Design the arm that joins two opposed motors to a drone's body and also stands it on the ground; 900 a year, for outdoor use. Distances are inward from the rotor axis and up from the ground, in mm. Body plates lie at 18 to 20 and 45 to 47, with 4.15 wide slots: 5.1 long at 85.5 in both, and 4.1 long at 73.1 in the lower and 72 in the upper; their edges are notched at 68.7 and 67.6. Spacers 25 tall clamp the plates, and two of 3.5 diameter stand 5 either side of the arm at 72. Motor plates lie at 41 to 43 and 49 to 51, with 4.1 long slots 7.6 either side of the axis and notched ends at 11.1, and are screwed to spacers 6 tall at their corners; motor screws protrude 2 over the arm, up to 5 along it. Propellers have 50.8 radius, the lower turning at 16 to 22. Thrust is 12 N upward, a side knock 20 N, a landing 35 N.

Thrust bends the arm upward, so it is a 4 mm sheet on edge, with a beam 5.5 mm deep at its slimmest. Standing upright, it can include the leg, with a foot about 26 mm long. The leg is hollowed to stay 8 mm outside the lower propeller.

Tabs fill the plates' slots, so no screw weakens the root. The shoulders are 25.1 mm apart, 0.1 mm more than the spacers, so the plates clamp them. Drilled 1 mm reliefs let the plates lie flat. Between the motor plates a waist 2.1 mm deep on each side clears the screws and leaves a 1.8 mm neck. Windows save mass.

It is routed from phenolic laminate for proving the fit. The side knock bends it across its thin direction, and an estimated 150 MPa at a root relief is all that phenolic bears. An arm for flight needs carbon fibre epoxy with fibres along the beam.

The model, in CadQuery:

```python
"""Arm, laid flat: x is outward from the rotor axis, so inward places are negative; y is up from the ground; z runs through the sheet.
In the names below, u is a place along x, and z is a height, drawn along y."""

import math
import cadquery as cq

PLATE_T = 2
ARM_T = 4
LEG_H = 18
BAY_H = 25
POD_H = 6
POD_Z = 46
FLOOR_Z = LEG_H + PLATE_T
ROOF_Z = FLOOR_Z + BAY_H
DECK_Z = ROOF_Z + PLATE_T
TAB_PLAY = 0.1  # along the arm
TAB_LEAD = 0.3
NIP = 0.05  # the shoulders stand proud of the spacers at each end, so that the plates clamp them
RELIEF_D = 1
ROOT_RELIEF_OUT = 0.3  # on the corner's diagonal, so that tab and rail keep their section
UNDERCUT_R = 0.55  # the pod's reliefs go into the tabs, and leave the lands whole
PLATE_CORNER_R = 0.6
ARM_CORNER_R = 0.8
WINDOW_CORNER_R = 1
ROOT_U = -72
UPPER_NOTCH_U = -67.5
LOWER_NOTCH_U = -68.6
INNER_TAB = (-88, -83)
UPPER_TAB = (ROOT_U - 2, ROOT_U + 2)
LOWER_TAB = tuple(u + LOWER_NOTCH_U - UPPER_NOTCH_U for u in UPPER_TAB)  # as far from its notch as the upper tab
LOWER_RAIL_Z = FLOOR_Z + 2.5
UPPER_RAIL_Z = ROOF_Z - 3.3
WEB_U = (-81, -78.3)
WEB_R = 2.5
BEAM_TOP = 49
BEAM_FLARE = (-15.5, BEAM_TOP, 8)
HORN = [(-52.5, BEAM_TOP, 8), (-58.5, 51.3, 10), (-64, 55.3, 0.8), (-65.5, DECK_Z, 1)]
LEG = [(LOWER_NOTCH_U, 14.5, 5), (-63.2, 2.2, 1), (-64.2, 0, 0.3), (-40, 0, 0.5), (-38.3, 1.6, 0.5), (-38.3, 2.7, 0.3),
       (-50, 2.7, 7), (-61, 18.5, 9), (-57.3, 32.3, 3), (-46, 38.7, 20), (-16.5, 43.8, 8)]
ARM_WINDOWS = [
    [(-65.7, 42.4), (-56, 42.4), (-52.8, 46.2), (-62.6, 50.8)],
    [(-55.5, 39.1, ARM_CORNER_R), (-54, 37.6, ARM_CORNER_R), (-45, 42.9, 6), (-38, 43.8, ARM_CORNER_R), (-38, 45.6, ARM_CORNER_R), (-47.3, 45.6, 2)],
    [(-69.7, 32.9), (-64.4, 28.5), (-62.3, 33, 4), (-58.5, 34.8), (-58.5, 39.8), (-64.8, 39.8, 1.5)],
    [(WEB_U[1], 32.6), (-72.2, 32.6), (-68, UPPER_RAIL_Z, 1.3), (WEB_U[1], UPPER_RAIL_Z)],
    [(WEB_U[1], LOWER_RAIL_Z), (-65.8, LOWER_RAIL_Z, ARM_CORNER_R), (-65.8, 24.2), (-72, 30), (WEB_U[1], 30)],
    [(-66.1, 13.7, ARM_CORNER_R), (-60.8, 2.8), (-55.5, 2.8, ARM_CORNER_R), (-64.5, 14.8, ARM_CORNER_R)],
]
POD_TAB = (5.6, 9.6)
POD_NOTCH_U = 11.1
SWELL_LEAN = 0.6  # the swell's wall leans back at its foot, so that the cutter's radius stays clear of the plate
ARM_TIP_U = 13
ARM_TIP_BEVEL = 1.2
WAIST_U = 5  # a shoulder is left between the waist and each tab
WAIST_DEPTH = 2.1  # clears the motor's shaft end and its M2 screws, ISO 4762 or ISO 7045, on 9 and 12 mm bolt circles


def mirrored(corners):
    return [(-x, *rest) for x, *rest in reversed(corners)]


def outline(corners, radius=0):
    """A closed wire through (x, y) or (x, y, corner radius)."""
    bends = []
    for before, corner, after in zip(corners[-1:] + corners[:-1], corners, corners[1:] + corners[:1]):
        r = corner[2] if len(corner) > 2 else radius
        point = cq.Vector(*corner[:2])
        back = (cq.Vector(*before[:2]) - point).normalized()
        ahead = (cq.Vector(*after[:2]) - point).normalized()
        half_angle = back.getAngle(ahead) / 2
        setback = r / math.tan(half_angle)
        middle = point + (back + ahead).normalized() * (r / math.sin(half_angle) - r)
        bends.append((r, point + back * setback, middle, point + ahead * setback))

    last = bends[-1][3]
    path = cq.Workplane("XY").moveTo(last.x, last.y)
    for r, start, middle, end in bends:
        path = path.lineTo(start.x, start.y)
        if r:
            path = path.threePointArc((middle.x, middle.y), (end.x, end.y))
    return path.close()


def tab(start, end, shoulder, tip):
    """A tab's four corners, with a lead-in at its tip."""
    return [(start, shoulder, 0), (start, tip, TAB_LEAD), (end, tip, TAB_LEAD), (end, shoulder, 0)]


def pod_edge(side):
    """The upper (1) or lower (-1) edge of the arm under a motor plate, from the beam to the tip.
    The inner shoulders take the nip, far from the screws, where the plate can spring; the lands under its end strips are level with the standoffs."""
    land, shoulder, flush, waist = (POD_Z + side * (POD_H / 2 + rise) for rise in (0, NIP, PLATE_T, -WAIST_DEPTH))
    swell = POD_NOTCH_U + TAB_PLAY
    half = [(WAIST_U, waist, PLATE_CORNER_R), (WAIST_U, shoulder, 0), *tab(*POD_TAB, shoulder, flush)[:3],
            (POD_TAB[1], land, 0), (swell + SWELL_LEAN, land, UNDERCUT_R), (swell, flush, TAB_LEAD)]
    return [*mirrored(half), *half, (ARM_TIP_U - ARM_TIP_BEVEL, flush, TAB_LEAD), (ARM_TIP_U, land, ARM_CORNER_R)]


def arm_corners():
    """The arm's outline, counterclockwise from the back of the leg."""
    low, high = FLOOR_Z - NIP, ROOF_Z + NIP
    top = [(UPPER_NOTCH_U, DECK_Z, TAB_LEAD), (UPPER_NOTCH_U, high, 0), *tab(*UPPER_TAB[::-1], high, DECK_Z), *tab(*INNER_TAB[::-1], high, DECK_Z)[:3]]
    back = [(INNER_TAB[0], UPPER_RAIL_Z, ARM_CORNER_R), (WEB_U[0], UPPER_RAIL_Z, WEB_R),
            (WEB_U[0], LOWER_RAIL_Z, WEB_R), (INNER_TAB[0], LOWER_RAIL_Z, ARM_CORNER_R)]
    bottom = [*tab(*INNER_TAB, low, LEG_H)[1:], *tab(*LOWER_TAB, low, LEG_H), (LOWER_NOTCH_U, low, 0)]
    return [*LEG, *pod_edge(-1), *reversed(pod_edge(1)), BEAM_FLARE, *HORN, *top, *back, *bottom]


def arm_reliefs():
    """The centres of the reliefs that let the plates lie flat on the shoulders: drilled ones at the root, undercuts in the pod."""
    corners, drilled, undercuts = arm_corners(), [], []
    for before, (u, z, radius), after in zip(corners[-1:] + corners[:-1], corners, corners[1:] + corners[:1]):
        if radius or abs(u) == WAIST_U:
            continue
        along, up = math.copysign(1, before[0] + after[0] - 2 * u), math.copysign(1, before[1] + after[1] - 2 * z)
        if abs(u) < ARM_TIP_U:
            undercuts.append((u, z + up * UNDERCUT_R))
        else:
            drilled.append((u + along * ROOT_RELIEF_OUT, z + up * ROOT_RELIEF_OUT))
    return drilled, undercuts


drilled, undercuts = arm_reliefs()
arm = outline(arm_corners()).extrude(ARM_T)
for window in ARM_WINDOWS:
    arm = arm.cut(outline(window, WINDOW_CORNER_R).extrude(ARM_T))
arm = arm.cut(cq.Workplane("XY").pushPoints(drilled).circle(RELIEF_D / 2).extrude(ARM_T))
arm = arm.cut(cq.Workplane("XY").pushPoints(undercuts).circle(UNDERCUT_R).extrude(ARM_T))

result = arm
```
